Coil springs wait upright on a sliding fixture until a robot lifts them off and later puts them back. This part keeps one spring in its place.

- The springs have a bore of at least 35 mm, are up to 120 mm long and weigh up to 1.5 kg. Their ends are hard and sometimes sharp.
- The robot may set a spring down up to 5 mm off centre, and it must still slip on.
- The spring must stay put while the fixture slides at 200 mm/s and stops.
- Datum: the top of an aluminium pad 19.05 mm thick, with a 16 mm bore right through. Beneath the pad, on the same axis, the fixture has an M8 thread at least 19 mm deep.
- Nothing may stand out that a spring could catch on.
- Worn ones are changed from above.
- 200 a year.

Spring ends scrape along this part all day, and paint would soon be gone. It is therefore turned from stainless 304 bar and left bare.

The body is 31 mm across, which leaves 2 mm all round in the smallest bore. A 4 mm chamfer at the top adds to that, so a spring up to 6 mm off centre still finds its way on. A height of 55 mm reaches almost halfway up the longest spring, enough to keep it from tipping when the fixture stops.

A shank of 15.96 mm, 12 mm long, centres the peg in the pad. One M8 cap screw runs down the middle and clamps peg and pad to the fixture. Its head sits on a floor 15 mm above the pad, in a 14 mm bore, so it lies 32 mm below the top and no spring can catch it.

The model, in build123d:

```python
"""Peg."""

from math import radians, sin, tan
from build123d import *

CLEARANCE = {3: 3.4, 4: 4.5, 5: 5.5, 6: 6.6, 8: 9, 10: 11, 12: 13.5}
COUNTERBORE = {3: 6.2, 4: 8, 5: 10, 6: 11, 8: 14, 12: 20}
SLIP = 0.04
PEG_D, PEG_H, PEG_SEAT, PEG_SEAT_L, PEG_FLOOR = 31, 55, 16, 12, 15


def outline(corners, plane=Plane.XY):
    """A face through corners (x, y) or (x, y, size): a positive size rounds the corner, a negative one chamfers it."""
    turns = []
    for before, corner, after in zip(corners[-1:] + corners[:-1], corners, corners[1:] + corners[:1]):
        at, size = Vector(*corner[:2]), corner[2] if len(corner) > 2 else 0
        u, v = (Vector(*before[:2]) - at).normalized(), (Vector(*after[:2]) - at).normalized()
        half = radians(u.get_angle(v)) / 2
        back = size / tan(half) if size > 0 else -size
        crown = at + (u + v).normalized() * (size / sin(half) - size) if size > 0 else None
        turns.append((at + u * back, crown, at + v * back))
    edges = []
    for (start, crown, end), (onward, _, _) in zip(turns, turns[1:] + turns[:1]):
        if crown is not None:
            edges.append(Edge.make_three_point_arc(start, crown, end))
        elif (end - start).length > 1e-6:
            edges.append(Edge.make_line(start, end))
        if (onward - end).length > 1e-6:
            edges.append(Edge.make_line(end, onward))
    face = Face(Wire(edges))
    return plane * (face if face.normal_at().Z > 0 else -face)


def half_section(*corners):
    """Corners (diameter, z) of a turned shape, as a face to revolve about z."""
    return outline([(c[0] / 2, *c[1:]) for c in corners], Plane.XZ)


with BuildPart() as peg:
    revolve(half_section((CLEARANCE[8], -PEG_SEAT_L), (PEG_SEAT - SLIP, -PEG_SEAT_L, -0.5), (PEG_SEAT - SLIP, 0), (PEG_D, 0, -0.5), (PEG_D, PEG_H, -4), (COUNTERBORE[8], PEG_H), (COUNTERBORE[8], PEG_FLOOR),
                         (CLEARANCE[8], PEG_FLOOR)), Axis.Z)

result = peg.part
```
